The horn is the lever that joins a steering servo to the car's linkage. It is packed loose, and the customer fits it. At stall it passes 1.47 N m.

Take the end of the servo's shaft as zero. The shaft has a 25-tooth spline of 90 degree grooves, 5.9 mm over the teeth and 5.25 at the root. Its end has a 0.35 chamfer. The grooves are full depth down to -3.3 and run out at -3.9. A raised ring on the case reaches -4.0 and mustn't be touched. Above the shaft there is room up to 8 mm.

An M3 x 6 screw, head 5.1 x 1.9, with a 0.6 mm washer, goes into the shaft's end. It shouldn't stand above the horn.

The link needs an M3 ball stud at 20 mm from the axis, and customers also want a plain 2.5 mm hole at 15. We make 50,000 a year, for outdoor use.

A splined socket is cheap to mould and slow to cut, so the horn is injection moulded in PA6-GF30. Only the outer hole is drilled and tapped afterwards.

The socket is 3.6 deep, which keeps the hub 0.4 above the case's ring. It is 0.03 tight on the spline. Its mouth is opened for 0.9 mm to clear the grooves' run-out, so the floor seats on the shaft's end. The teeth bear over about 2.35 mm: 1470 / 2.79 = 527 N on 25 x 0.325 x 2.35 = 19 mm², or 28 MPa.

Above the shaft is a web of 1.5 mm, then a counterbore 2.7 deep. Washer and head need 2.5, so the screw is sunk.

The arm is 11.5 wide and 3 thick. Just outside the hub the link's 73.5 N bends it with about 17 MPa. Round the link holes a boss adds 2.6 mm, which makes the M3 hole 5.6 mm long.

The model, in build123d:

```python
"""Horn, drawn upside down: z = 0 is its outer face, and the socket opens upward. The end of the servo's shaft lies at z = 4.2."""

from build123d import *

SPLINE_D, SPLINE_ROOT_D, SPLINE_TEETH = 5.9, 5.25, 25  # 25T servo spline: grooves of 90 degrees
TAP_D = 3.0
TAP_DRILL = 2.5
HORN_SCREW_HEAD_D = 5.1
HORN_L, HORN_W, HORN_T, HORN_REACH, HORN_INNER_REACH = 29.8, 11.5, 3.0, 20.0, 15.0
HUB_D, HUB_TOP, BOSS_W, BOSS_TOP, HORN_HOLE = 9.4, 7.8, 5.8, 5.6, 2.5
HORN_COUNTERSINK = 3.2
SOCKET_DEPTH, SOCKET_PRESS, SOCKET_MOUTH, HORN_WEB = 3.6, 0.03, 0.9, 1.5  # the mouth clears the spline's run-out, so the floor seats on the shaft's end
EJECTOR_D, EJECTOR_AT, EJECTOR_DEPTH = 2.6, ((6.0, 3.8), (16.0, 4.3)), 0.08
UP = (Align.CENTER, Align.CENTER, Align.MIN)
DOWN = (Align.CENTER, Align.CENTER, Align.MAX)


def level(z):
    return Plane.XY.offset(z)


def spline_groove(root_r, z):
    """Section of one groove of the spline, on +X."""
    with BuildSketch(level(z), mode=Mode.PRIVATE) as groove:
        Polygon((root_r, 0), (root_r + 0.4, -0.4), (root_r + 0.4, 0.4), align=None)
    return groove.sketch


def rim(part, z):
    """The outer edges of the largest flat face at height z."""
    flats = [f for f in part.faces().filter_by(Plane.XY) if abs(f.center().Z - z) < 1e-4]
    return max(flats, key=lambda f: f.bounding_box().diagonal).outer_wire().edges()


with BuildPart() as horn:
    with BuildSketch(level(HORN_T)):
        with Locations(((HORN_L - HORN_W) / 2, 0)):
            SlotOverall(HORN_L, HORN_W)
    extrude(amount=-HORN_T, taper=1)
    fillet(rim(horn, 0), 0.4)
    with BuildSketch(level(HORN_T)):
        Circle(HUB_D / 2 + 0.05)
    extrude(amount=HUB_TOP - HORN_T, taper=1)
    fillet(rim(horn, HUB_TOP), 0.3)
    with BuildSketch(level(HORN_T)):
        with Locations(((HORN_REACH + HORN_INNER_REACH) / 2, 0)):
            SlotCenterToCenter(HORN_REACH - HORN_INNER_REACH, BOSS_W)
    extrude(amount=BOSS_TOP - HORN_T, taper=1)
    fillet(rim(horn, BOSS_TOP), 0.3)
    top_face = max(horn.faces().filter_by(Plane.XY), key=lambda f: len(f.inner_wires()))
    fillet([edge for root in top_face.inner_wires() for edge in root.edges()], 0.3)
    # Socket for the 25T servo spline, tight on its flanks
    with BuildSketch(level(HUB_TOP)):
        Circle(SPLINE_D / 2 + 0.03)
        with PolarLocations(0, SPLINE_TEETH):
            add(spline_groove((SPLINE_ROOT_D - SOCKET_PRESS) / 2, 0), mode=Mode.SUBTRACT)
    extrude(amount=-SOCKET_DEPTH, mode=Mode.SUBTRACT)
    with Locations((0, 0, HUB_TOP)):
        Cone(SPLINE_ROOT_D / 2 - 0.05, SPLINE_D / 2 + 0.15, SOCKET_MOUTH, align=DOWN, mode=Mode.SUBTRACT)
    # Hole and counterbore of the horn screw
    Cylinder(TAP_D / 2 + 0.1, HUB_TOP, align=UP, mode=Mode.SUBTRACT)
    Cone(HORN_SCREW_HEAD_D / 2 + 0.5, HORN_SCREW_HEAD_D / 2 + 0.4, HUB_TOP - SOCKET_DEPTH - HORN_WEB, align=UP, mode=Mode.SUBTRACT)
    # Link holes; the outer one is tapped M3 for a ball stud
    with Locations((HORN_INNER_REACH, 0)):
        Cylinder(HORN_HOLE / 2, BOSS_TOP, align=UP, mode=Mode.SUBTRACT)
    with Locations((HORN_REACH, 0)):
        Cylinder(TAP_D / 2, BOSS_TOP, align=UP, mode=Mode.SUBTRACT)
    with Locations((HORN_REACH, 0, BOSS_TOP)):
        Cone(TAP_DRILL / 2, HORN_COUNTERSINK / 2, (HORN_COUNTERSINK - TAP_DRILL) / 2, align=DOWN, mode=Mode.SUBTRACT)
    # Ejector marks
    with Locations(*[(x, side * y, HORN_T) for x, y in EJECTOR_AT for side in (-1, 1)]):
        Cylinder(EJECTOR_D / 2, EJECTOR_DEPTH, align=DOWN, mode=Mode.SUBTRACT)

result = horn.part
```
